- Moving link for a 2 A signal circuit in a sealed contactor. Two of them work back to back on one spring, one to make and one to break.
- Each joins two fixed contacts 11 mm apart through its own two silver rivets, which have 2 mm heads and 1 mm shanks.
- The spring is 1.6 mm inside and 2.1 mm outside. It pushes on the centre of the back with 1.6 N, or 0.8 N a contact, and must not wander.
- The bridge rides in a window 2.6 mm high through a 4 mm carrier wall. It is put in endways where the window is 3.7 mm high over a length of 1.2 mm.
- Live strips of the other signal circuit pass 2.7 mm above the contact line, and fixed strips stand 9.6 mm from the centre at each end. The circuits are tested at 500 V.
- 40,000 a year.

At 2 A this link needs stiffness more than conductivity, so it is brass strip, 0.61 mm thick. The waist has 2.4 x 0.61 = 1.46 mm², or 1.4 A/mm².

The waist fits the 2.6 mm window with 0.1 mm above and below. It is 4.4 mm long over the 4 mm wall, so its shoulders hold the bridge endways but let it tilt onto both contacts.

The ends are 3.4 mm wide. That passes the 3.7 mm entry and leaves 1.0 mm of air to the live strips above. Overall length is 14.4 mm, which keeps the ends 2.4 mm from the strips beyond.

A half-sheared peg, 1.4 mm across and 0.35 mm high, centres the spring. Counting only the 1 mm of width beside it, the contact force gives 0.8 x 5.5/0.062 = 71 MPa, well within hard brass.

The flat shape is pierced, half-sheared and blanked in one progressive die, then silvered.

The part in build123d (millimetres):

```python
"""Auxiliary bridge."""

from build123d import *

AUX_T = 0.61
WAIST_L = 4.4
WAIST_R = 0.2
AUX_ROW_Y = 5.5
AUX_SHANK_D = 1
AUX_BRIDGE_W, AUX_WAIST_H, AUX_PEG_D, AUX_PEG_H = 3.4, 2.4, 1.4, 0.35
AUX_BRIDGE = (AUX_T, AUX_BRIDGE_W, AUX_ROW_Y, AUX_WAIST_H, AUX_SHANK_D, AUX_PEG_D, AUX_PEG_H)


def contact_bridge(t, w, row_y, waist_h, hole_d, peg_d, peg_h):
    """Its back lies on z = t, where a half-sheared peg seats the spring."""
    with BuildPart() as bridge:
        with BuildSketch():
            SlotCenterToCenter(2 * row_y, w, rotation=90)
            with GridLocations(waist_h + w, 0, 2, 1):
                RectangleRounded(w, WAIST_L, WAIST_R, mode=Mode.SUBTRACT)
            with GridLocations(0, 2 * row_y, 1, 2):
                Circle(hole_d / 2, mode=Mode.SUBTRACT)
        extrude(amount=t)
        for face, mode in ((t, Mode.ADD), (0, Mode.SUBTRACT)):
            with Locations((0, 0, face + peg_h / 2)):
                Cylinder(peg_d / 2, peg_h, mode=mode)
    return bridge.part


result = contact_bridge(*AUX_BRIDGE)
```
